This beam steers a carriage along X on air bearings. The carriage's weight rests elsewhere. Datum: mid-stroke, beam centre line, granite at h 0.

- 65 mm air pads press on both sides at h 70, on faces 196 mm apart, over x ±410
- Carriage parts pass at h 34.7 below and h 110.3 above
- A magnet track, 836 mm long and 47 mm high, hangs from h 92 on M5 screws at x ±102 and ±398, y 35 and -21; track and motor need y -60 to 56, open below
- End bars at h 35: M8 at x ±478 and ±500, y ±90; 5 mm dowels at x ±489, y ±90
- Bridges at h 110: M5 at x -525.5, -512.5, 487.5 and 500.5, y ±58, ±72 and ±86; 5 mm dowels at x -519 and 494, y ±46
- Scale mounts, 22 x 50 mm, seat at h 102, x 0 and ±270, the middle one turned
- A slider's back stands at x -532.5
- Water caps at the track's ends, x ±418 to ±432 and y -33 to 43, reach up to h 94
- Tubes and an earth wire rise through the left end at x -527 to -509, y ±38
- Earth lugs at h 92: M4 at x -470, y ±62
- Carriage pushes sideways with 580 N, at 2 g; the track weighs 16 kg
- At most 18 kg; 40 a year

The motor has to sit inside and reach out below, so the section is a channel open downward: 196 x 75 mm outside, 164 x 57 mm inside. Its 16 mm walls and 18 mm web give 5,350 mm² and about 15 kg over 1,040 mm.

Sideways, I is 26 x 10⁶ mm⁴. With 580 N at the middle of the 978 mm between the end bars' screws, it bends by FL³/48EI = 6.3 µm while accelerating. At 2 g its own 15 kg and the track's 16 kg add 610 N along it, and 5FL³/384EI = 4.1 µm.

An open channel also twists. Its shear centre lies at h 123, 53 mm above the pads, and J is only 0.54 x 10⁶ mm⁴. The carriage's 31 N m turns the middle by TL/4GJ = 0.54 mrad, and the 28 N m of beam and track, spread along it, by TL/8GJ = 0.24 mrad. That moves it by 41 µm at the pads; the sum leaves out the walls' resistance to warping, so the true figure is lower. Together it gives way by some 50 µm at most, and springs back at steady speed.

It is sawn from an aluminium channel profile and milled above and below. The sides are ground, plated with electroless nickel and lapped, because air pads need a flat face and a hard one if they touch.

The scale mounts sit in pockets 8 mm deep, which leave 10 mm of web. There are also shallow recesses at the track's ends and a slot through the beam's left end. The left end stops 0.5 mm short of the slider.

CAD program (build123d, mm):

```python
"""Beam."""

from build123d import *

PITCH = {3: 0.5, 4: 0.7, 5: 0.8, 6: 1, 8: 1.25, 10: 1.5, 16: 2}
DOWEL_L = 16
DOWEL_PRESS = 4.98
DOWEL_SLIP = 5.02
DOWEL_FREE = 5.2
RAIL_L = 836
BAR_H = 111
BAR_MOUNTS = [Pos(x, 0, 0) * Rot(0, 0, turn) for x, turn in ((-270, 0), (0, 90), (270, 0))]  # the middle one holds x, the others y
MOUNT_W = 22
MOUNT_L = 50
MOUNT_T = 9
MOUNT_H, ANCHOR_BOLTS = BAR_H - MOUNT_T, [(-5.5, 0), (5.5, 0)]
CARRIER_SCREWS = [(x, z) for x in (-398, -102, 102, 398) for z in (20, 76)]
WATER_Z = 50
BEAM_LEFT, BEAM_RIGHT, BEAM_W, BEAM_H0, BEAM_H1 = -532, 508, 196, 35, 110
CHANNEL_W, CEILING_H, CHANNEL_R = 164, 92, 4
X_TRACK_Y = 55
BEAM_HOLES = [(sx * x, sy * y) for x, y in ((460, 72), (335, 47)) for sx in (-1, 1) for sy in (-1, 1)]
END = 496
BEAM_SCREWS = [(x, y) for x in (-18, 4) for y in (-90, 90)]
BEAM_DOWELS = [(-7, -90), (-7, 90)]
BEAM_EARTHS = [(-470, -62), (-470, 62)]
WAY_E = 13
WAY_Y = 38
LEFT_FOOT = 10
RIGHT_FOOT = -15
FOOT_SCREWS = [(x, s * y) for x in (6.5, 19.5) for y in (58, 72, 86) for s in (-1, 1)]
FOOT_DOWELS = [(13, -46), (13, 46)]
RIGHT, LEFT = Location(), Rot(0, 0, 180)
RIGHT_END, LEFT_END = (side * Pos(END, 0, 0) for side in (RIGHT, LEFT))
X_TRACK = Plane((0, X_TRACK_Y, CEILING_H), (-1, 0, 0), (0, -1, 0)).location
SUNK = (Align.CENTER, Align.CENTER, Align.MAX)
CUT = Mode.SUBTRACT


def on(face, level, points):
    """Places on a face such as "+Z", with z pointing out of it; points give the other two coordinates."""
    k, way = "XYZ".index(face[1]), [0, 0, 0]
    way[k] = 1 if face[0] == "+" else -1
    return [Plane((*p[:k], level, *p[k:]), (0, 1, 0) if k == 0 else (1, 0, 0), way).location for p in points]


def within(frame, places, sink=0):
    return [frame * place * Pos(0, 0, -sink) for place in places]


def shifted(points, dx=0, dy=0):
    return [(x + dx, y + dy) for x, y in points]


def outline(corners):
    """A sketch through corners (x, y), or (x, y, radius) where they are rounded."""
    with BuildSketch() as sketch:
        Polygon(*(c[:2] for c in corners), align=None)
        for x, y, radius in (c for c in corners if len(c) == 3):
            fillet(sketch.vertices().sort_by_distance((x, y, 0))[0], radius)
    return sketch.sketch


def rectangle(x0, x1, y0, y1, r=0):
    return [(x, y, r) if r else (x, y) for x, y in ((x0, y0), (x1, y0), (x1, y1), (x0, y1))]


def prism(plane, corners, depth, mode=Mode.ADD):
    extrude(plane * outline(corners), depth, dir=plane.z_dir, mode=mode)


def block(x0, x1, y0, y1, z0, z1, r=0, mode=Mode.ADD):
    prism(Plane.XY.offset(z0), rectangle(x0, x1, y0, y1, r), z1 - z0, mode)


def drilled(places, d, depth):
    with Locations(*places):
        Cylinder(d / 2, depth, align=SUNK, mode=CUT)


def tapped(places, m, depth, pitch=None):
    """A blind thread, with its core hole three pitches deeper. A thread that goes through is drilled at its size."""
    pitch = pitch or PITCH[m]
    drilled(places, m, depth)
    drilled(places, m - pitch, depth + 3 * pitch)


def reamed(places, d, depth):
    drilled(places, d, depth)
    drilled(places, round(d - 0.2, 1), depth + 0.4)


def dowel_seats(places):
    """The first hole places a piece, the second clocks it."""
    reamed(places[:1], DOWEL_SLIP, DOWEL_L / 2 + 1)
    drilled(places[1:], DOWEL_FREE, DOWEL_L / 2 + 1)


def beam_section(stock=0):
    """The beam's channel section, with stock on its working faces."""
    y, inner = BEAM_W / 2 + stock, CHANNEL_W / 2
    return [(-y, BEAM_H0 - stock), (-inner, BEAM_H0 - stock), (-inner, CEILING_H, CHANNEL_R), (inner, CEILING_H, CHANNEL_R), (inner, BEAM_H0 - stock), (y, BEAM_H0 - stock),
            (y, BEAM_H1 + stock), (-y, BEAM_H1 + stock)]


with BuildPart() as beam:
    with BuildSketch(Plane.YZ.offset(BEAM_LEFT)):
        add(outline(beam_section()))
    extrude(amount=BEAM_RIGHT - BEAM_LEFT)
    tapped(on("+Z", BEAM_H1, BEAM_HOLES), 5, 8)
    for mount in within(Pos(0, 0, MOUNT_H), BAR_MOUNTS):
        prism(Plane(mount), rectangle(-MOUNT_W / 2 - 1, MOUNT_W / 2 + 1, -MOUNT_L / 2 - 1, MOUNT_L / 2 + 1, 4.5), MOUNT_T, CUT)
        tapped(within(mount, on("+Z", 0, ANCHOR_BOLTS)), 3, 6.5)
    block(-END - WAY_E - 18, -END - WAY_E, -WAY_Y, WAY_Y, CEILING_H, BEAM_H1, 8.5, CUT)
    tapped(within(X_TRACK, on("+Y", 0, CARRIER_SCREWS)), 5, 9)
    tapped(on("-Z", CEILING_H, BEAM_EARTHS), 4, 7)
    for s in (-1, 1):  # room for the carrier's caps
        x = s * (RAIL_L / 2 + 14)
        block(x - 20, x + 20, X_TRACK_Y - WATER_Z - 44, X_TRACK_Y - WATER_Z + 44, CEILING_H, CEILING_H + 3, 8.5, CUT)
    for end, foot in ((LEFT_END, LEFT_FOOT), (RIGHT_END, RIGHT_FOOT)):
        tapped(within(end, on("-Z", BEAM_H0, BEAM_SCREWS)), 8, 18)
        dowel_seats(within(end, on("-Z", BEAM_H0, BEAM_DOWELS)))
        tapped(within(end, on("+Z", BEAM_H1, shifted(FOOT_SCREWS, foot))), 5, 10)
        reamed(within(end, on("+Z", BEAM_H1, shifted(FOOT_DOWELS, foot))), DOWEL_PRESS, DOWEL_L / 2)

result = beam.part
```
